A sheet guard covers the welder of a strapping tool. This post holds it at a fixed distance from the bracket inside, and one screw runs through it.
- The distance from the guard's inner face to the bracket is 51.5 mm.
- The guard is stainless sheet, 1.5 mm thick, with an 8 mm hole on the post's axis. The post must stay on the guard when that is taken off.
- The screw is an M4 x 55 socket head, put in from outside. It should enter the bracket by about 8 mm, and its head must not stand out of the guard.
- From 7.5 mm behind the guard onward, a moving arm comes within 4.1 mm of the post's axis.
- Knocks from pallets and loads; hot plastic dust.
- 1,000 pieces yearly.

The arm allows a radius of 4.1 mm, but a sunk M4 head needs a hole of 8 mm. So the post has two diameters. For the first 6.5 mm it is 11 mm across and takes the head in a counterbore 4.5 mm deep, with a wall of 1.5 mm. It ends 1 mm before the arm begins. The remaining 45 mm are 7 mm across, with a wall of 1.25 mm. 8 mm would leave only 0.1 mm to the arm, while the 4.5 mm hole lets the post sit up to 0.25 mm off the screw's axis, so the arm could rub on it. At 7 mm, 0.35 mm is left with the post fully to that side. The screw is tightened to 2 N m and no more: it then pulls with about 2.5 kN, which is 110 N/mm² in the thin wall, and 304 yields from about 190.

The head then lies wholly behind the guard's face, and the screw reaches 4.5 + 55 − 51.5 = 8 mm into the bracket.

The post is stainless 304, like the sheet, so it can be welded to the guard's inside and come off with it. The wide end also gives the weld a longer seam. It is turned on the bar and drilled from both ends, as the 4.5 mm hole is long for its width.

CAD program (FreeCAD, mm):

```python
"""Guard post."""

import FreeCAD as App
import Part
from FreeCAD import Vector

CLEARANCE = {3: 3.4, 4: 4.5, 5: 5.5, 8: 8.4}
COUNTERBORE = {3: 6.5, 4: 8, 5: 10, 8: 14}
BRACKET_X = 56
SIDE_X = 3
GUARD_T = 1.5
GUARD_POST = [(11, 6.5), (7, BRACKET_X - SIDE_X - GUARD_T - 6.5)]  # the thin length clears the arm, even off the screw's axis

(head_d, head_length), (post_d, post_length) = GUARD_POST

head = Part.makeCylinder(head_d / 2, head_length)
post = Part.makeCylinder(post_d / 2, post_length, Vector(0, 0, head_length))
hole = Part.makeCylinder(CLEARANCE[4] / 2, head_length + post_length)
counterbore = Part.makeCylinder(COUNTERBORE[4] / 2, 4.5)

result = head.fuse(post).cut(hole).cut(counterbore).removeSplitter()
Part.show(result)
```
